This part joins the right knee gear of a child's walking exoskeleton to the outer shank bar; 30 a year. From the knee axis and gear face, with 0° down the shank, the hub has a 27 mm pilot, M4 threads at 45, 90, 135, 225, 270 and 315° and 4 mm dowels at 0 and 180°, all on a 38 mm circle. A fixed ring, 79 mm across, fills 4 mm inboard; its dog fills the next 8 between radii 30.5 and 39.5, its flanks 12 mm inside radii 17° ahead of and 65° behind upright, and must stop the leg 5° over straight and at 115° bent. The 24 × 6 mm bar slides 12 mm inboard, with M5 threads 83 and 113 mm down; a guide plate takes M3 screws 53 mm down, 8 inboard and 2 outboard. From 3 mm inboard outward the thigh shell rings the gear, 84 mm across; the thigh's plate lies 10 mm outboard. Loads: 30 N m drive, 135 N m at the stop, 380 N standing, 57 mm inboard.

The bar has to slide across the inner face, so nothing may stand proud there. The M4 heads go into 8.5 mm counterbores and clamp a 6 mm web. I mill the bracket from 7075.

Past the fixed ring the arm can only be a flat neck, 24 × 7.5 mm. Standing force bends it with 380 × 0.049 = 18.6 N m, or 83 MPa on 225 mm³. Beyond the ring there is room outboard, so the arm becomes a 6 mm floor with two 3 mm ribs that slope down toward the last screw. A raised lug at 53 mm takes the guide's screws.

Opposite the arm, a horn reaches out to 38.5 mm and meets the dog when the leg is straight; the arm's own edge meets it when bent. A runaway puts 135 / 0.0323 = 4.2 kN on the horn, about 240 MPa at its root. A seat in its flank takes a soft pad that stands 1.5 mm proud and touches first.

The part in CadQuery (millimetres):

```python
"""Knee bracket right."""

import math
import cadquery as cq

KNEE_Z = 200
FOOT_X = 80
KNEE_RANGE = (-2, 112)
OVERTRAVEL = 3  # the hard stops of hip and knee lie this far beyond the controller's limits
PITCH = {3: 0.5, 4: 0.7, 5: 0.8}
CLEAR = {3: 3.4, 4: 4.5, 5: 5.5}
LEAD_IN = 0.4
LOCATOR_D = 4
GEAR_D = 79
HUB_PILOT = 27
OUTPUT_CIRCLE, OUTPUT_ANGLES, OUTPUT_D, OUTPUT_T, OUTPUT_RELIEF = 38, (45, 90, 135, 225, 270, 315), 55, 6, 4.5
KNEE_GEAR_X = 137
DOG_ANGLE = 66
HORN_R = 38.5
HORN_BUFFER, BUFFER_END, BUFFER_PROUD = (8, 4, 5), 36.5, 1.5  # the pad's inner end touches the dog right at the controller's limit, 3 degrees before the horn does
BAR_W, BAR_T, SHANK_GAP = 24, 6, 78
SHANK_SCREWS = (87, 117)
GUIDE_Z = 147
GUIDE_SCREWS = (129, 139)
DOG_SPREAD = DOG_ANGLE + 90 - KNEE_RANGE[1] - OVERTRAVEL
HORN_ANGLE = DOG_ANGLE + DOG_SPREAD + 90 - KNEE_RANGE[0] + OVERTRAVEL


def polar(radius, angle):
    return radius * math.cos(math.radians(angle)), radius * math.sin(math.radians(angle))


OUTPUT_HOLES = [polar(OUTPUT_CIRCLE / 2, angle) for angle in OUTPUT_ANGLES]
OUTPUT_PINS = [(OUTPUT_CIRCLE / 2, 0), (-OUTPUT_CIRCLE / 2, 0)]


def oblong(x0, x1, y0, y1, z0, z1, radius):
    """A block with rounded upright edges."""
    block = cq.Workplane("XY").box(x1 - x0, y1 - y0, z1 - z0, centered=False)
    return block.edges("|Z").fillet(radius).translate((x0, y0, z0))


def tapped(size, mouth, end):
    """A blind thread along y, with its core hole two pitches deeper and the drill's point."""
    core = size - PITCH[size]
    floor = end - 2 * PITCH[size]
    return (
        cq.Workplane("XY")
        .polyline([(0, mouth), (size / 2, mouth), (size / 2, end), (core / 2, end), (core / 2, floor), (0, floor - 0.3 * core)])
        .close()
        .revolve(360, (0, 0, 0), (0, 1, 0))
    )


def make_knee_bracket_left():
    """x runs down the shank, y backward, z outward from the gear's face; the mirrored right bracket has y forward. Its horn meets the fixed ring's dog inside the thigh shell"""
    inside, half, lug, end = FOOT_X + SHANK_GAP / 2 + BAR_T - KNEE_GEAR_X, BAR_W / 2, KNEE_Z - GUIDE_Z, KNEE_Z - SHANK_SCREWS[0] + 7
    length, thickness, width = HORN_BUFFER
    base = cq.Workplane("XY", origin=(0, 0, inside))
    plate_t = -OUTPUT_RELIEF - inside

    tip = -math.degrees(math.asin(half / HORN_R))
    horn = (
        base.moveTo(0, 0)
        .lineTo(HORN_R, 0)
        .threePointArc(polar(HORN_R, tip / 2), polar(HORN_R, tip))
        .lineTo(0, -half)
        .close()
        .extrude(plate_t)
        .rotate((0, 0, 0), (0, 0, 1), HORN_ANGLE)
    )
    bar = base.center(end / 2, 0).rect(end, BAR_W).extrude(plate_t)
    body = (
        base.circle(OUTPUT_D / 2)
        .extrude(plate_t)
        .union(bar)
        .union(horn)
        .edges("|Z")
        .filter(lambda e: abs(math.hypot(e.Center().x, e.Center().y) - OUTPUT_D / 2) < 0.1)
        .fillet(2.6)
    )

    # the buffer's seat
    seat = oblong(BUFFER_END - length - 2.6, GEAR_D, -BAR_W, thickness - BUFFER_PROUD - half, inside, inside + width, 2.6)
    body = body.cut(seat.rotate((0, 0, 0), (0, 0, 1), HORN_ANGLE))

    body = body.union(base.circle(OUTPUT_D / 2).extrude(-inside))
    shank = (
        cq.Workplane("XZ")
        .moveTo(lug - 12, inside)
        .lineTo(end, inside)
        .lineTo(end, inside + 7)
        .lineTo(lug + 26, 2)
        .lineTo(lug + 7, 2)
        .lineTo(lug + 7, 6)
        .lineTo(lug - 7, 6)
        .lineTo(lug - 7, 4.2 - OUTPUT_RELIEF)
        .tangentArcPoint((lug - 7 - 4.2, -OUTPUT_RELIEF), relative=False)
        .lineTo(lug - 12, -OUTPUT_RELIEF)
        .close()
        .extrude(half, both=True)
    )
    body = body.union(shank)
    body = body.cut(oblong(lug + 7, end + 10, 3 - half, half - 3, inside + BAR_T, 10, 5.2))

    body = (
        body.copyWorkplane(cq.Workplane("XY"))
        .pushPoints([(0, 0)])
        .cskHole(HUB_PILOT, HUB_PILOT + 2 * LEAD_IN, 90)
        .pushPoints(OUTPUT_HOLES)
        .hole(CLEAR[4])
        .pushPoints(OUTPUT_PINS)
        .hole(LOCATOR_D)
        .pushPoints([(KNEE_Z - z, 0) for z in SHANK_SCREWS])
        .hole(CLEAR[5])
        .copyWorkplane(cq.Workplane("XY", origin=(0, 0, -OUTPUT_T)))
        .pushPoints(OUTPUT_HOLES)
        .hole(8.5)
    )

    for x in GUIDE_SCREWS:
        thread = tapped(3, half, half - 6).translate((lug, 0, x - KNEE_GEAR_X))
        body = body.cut(thread).cut(thread.mirror("XZ"))
    return body


result = make_knee_bracket_left().mirror("XZ")
```
